- Lead exhaust gas from a small diesel to an upright silencer in a field robot's body.
- Datum: the floor of the socket in the engine's flexible bellows, with the pipe leaving it rearward. The silencer's inlet stub faces the centre of the machine.
- The pipe's end in the silencer is 1,052 mm further back and 320 mm to the left, at the same height.
- Both sockets take a 40 mm tube 25 mm deep, and clamp it.
- On the straight run it passes a sheet wall 211 mm from the datum, through a 76 mm hole. It is wrapped there with 12 mm of lagging.
- Gas at 0.1 bar needs a clear bore of at least 32 mm.
- 20 a year.

Both ends lie at one height, so the route needs a single 90° bend: straight back, then left into the silencer. Fewer bends mean less back pressure and no twist to set up between bends.

The sockets ask for 40 mm outside. A 2 mm wall leaves a 36 mm bore, above the 32 mm needed. The bend has a 160 mm centre-line radius, four times the tube's diameter, which keeps the wall from flattening.

I choose 304 stainless because the tube runs hot under lagging that can hold damp, where painted steel would rust. Lagged, it measures 64 mm and has 6 mm of air all round in the wall's hole. The long run grows about 7 mm when 400 °C hotter, and the engine's bellows take that up. The ends are plain for the clamps.

The part in FreeCAD (millimetres):

```python
"""Exhaust pipe."""

import FreeCAD as App
import Part
from FreeCAD import Vector

FLYWHEEL = (0, -1142, 1620)
EXHAUST_FROM = (250, FLYWHEEL[1], 1950)
BACK = Vector(0, 1, 0)
RIGHT = Vector(1, 0, 0)

SILENCER_AT = (640, -90)
EXHAUST_D = 40
EXHAUST_WALL = 2
EXHAUST_BEND = 160
EXHAUST_RUN = SILENCER_AT[1] - EXHAUST_FROM[1]
EXHAUST_PATH = [Vector(0, 0, 0), Vector(0, EXHAUST_RUN, 0), Vector(SILENCER_AT[0] - EXHAUST_FROM[0] - 70, EXHAUST_RUN, 0)]


def ring(at, direction, outside, bore):
    disc = Part.Face(Part.Wire(Part.makeCircle(outside / 2, at, direction)))
    hole = Part.Face(Part.Wire(Part.makeCircle(bore / 2, at, direction)))
    return disc.cut(hole).Faces[0]


def bent_tube(path, outside, bore):
    start, corner, end = path
    bend_from = corner - BACK * EXHAUST_BEND
    bend_to = corner + RIGHT * EXHAUST_BEND
    centre = bend_from + RIGHT * EXHAUST_BEND

    first = ring(start, BACK, outside, bore).extrude(bend_from - start)
    bend = ring(bend_from, BACK, outside, bore).revolve(centre, Vector(0, 0, -1), 90)
    last = ring(bend_to, RIGHT, outside, bore).extrude(end - bend_to)
    return first.fuse([bend, last]).removeSplitter()


def make_exhaust_pipe():
    return bent_tube(EXHAUST_PATH, EXHAUST_D, EXHAUST_D - 2 * EXHAUST_WALL)


result = make_exhaust_pipe()
Part.show(result)
```
